Spray-gun arms cross a horizontal bar at right angles, 36 mm above it from axis to axis. Arm and bar are both 30 mm aluminium tube. This part joins one arm to the bar, and the operator must be able to slide the arm lengthwise, or shift it along the bar, without loosening the other setting. Each arm carries 5 kg at 458 mm from the bar. Reversals of the lift raise that to 61 N, and an emergency stop on the way down, which brakes from 670 mm/s in 21 mm, raises it to 103 N. The guns work at 100 kV, so the joint must pass the earth from bar to arm. The next fitting on the bar begins 37.5 mm from the arm's axis, and a plate lies 28 mm behind the bar's axis. With four to a machine, we need 240 a year.

Two settings that don't disturb each other need two separate clamps in one body. Each end of a 40 × 40 × 106 mm block has a 30.1 mm bore, a 2 mm slit and its own M8 pinch screw. The 36 mm step leaves 5.9 mm of metal between the bores.

The hard job is to stop the arm from turning about the bar: 103 × 0.458 = 47 N m in an emergency stop. The screw must be tightened to 20 N m, which gives about 20 / (0.2 × 0.008) = 12,500 N. With friction 0.15 and a 15 mm radius, the grip is then 2 × 0.15 × 12,500 × 0.015 = 56 N m, even without the jaw's leverage.

The part is 6061-T6, milled from square bar and left bare, so metal touches metal and the earth passes. The screw is threaded into the far jaw over more than two diameters, which suits aluminium, and its head is sunk so that nothing stands out toward the neighbours. Each set-up bores one end and slits the other.

CAD program (FreeCAD, mm):

```python
"""Cross clamp."""

import FreeCAD as App
import Part
from FreeCAD import Vector

BAR_BORE = 30.1
BAR_STEP = 36
CROSS = 40
PINCH_AT, JAW_L, SLIT, PINCH_SINK = 24, 35, 2, 8.5
CLEAR = {3: 3.4, 4: 4.5, 5: 5.5, 6: 6.6, 8: 9, 10: 11, 12: 13.5}


def point(axis, along, u, v):
    """The point so far along an axis; u and v are the other two coordinates, in the order x, y, z."""
    return {"X": Vector(along, u, v), "Y": Vector(u, along, v), "Z": Vector(u, v, along)}[axis]


def block(x0, x1, y0, y1, z0, z1):
    return Part.makeBox(x1 - x0, y1 - y0, z1 - z0, Vector(x0, y0, z0))


def boss(axis, d, start, end, at=(0, 0)):
    return Part.makeCylinder(d / 2, end - start, point(axis, start, *at), point(axis, 1, 0, 0))


def rims(part, d):
    """The circular edges of one diameter."""
    return [e for e in part.Edges if isinstance(e.Curve, Part.Circle) and abs(e.Curve.Radius - d / 2) < 1e-6]


def pinch_hole(part, axis, half, at):
    """For an M8 socket screw across a slit: sunk and clear in the near jaw, tapped in the far one."""
    part = part.cut(boss(axis, 8, -half, 0, at))
    part = part.cut(boss(axis, CLEAR[8], 0, half, at))
    return part.cut(boss(axis, 14, half - PINCH_SINK, half, at))


half, z = CROSS / 2, BAR_STEP / 2
part = block(-half, half, -half, half, -z - JAW_L, z + JAW_L)
part = part.cut(boss("X", BAR_BORE, -half, half, (0, -z)))
part = part.cut(boss("Y", BAR_BORE, -half, half, (0, z)))
part = part.makeChamfer(0.5, [e for e in rims(part, BAR_BORE) if e.Curve.Center.x + e.Curve.Center.y > 0])
part = part.cut(block(-half, half, -SLIT / 2, SLIT / 2, -z - JAW_L, -z))
part = part.cut(block(-SLIT / 2, SLIT / 2, -half, half, z, z + JAW_L))
part = pinch_hole(part, "Y", half, (0, -z - PINCH_AT))
part = pinch_hole(part, "X", half, (0, z + PINCH_AT))

result = part.removeSplitter()
Part.show(result)
```
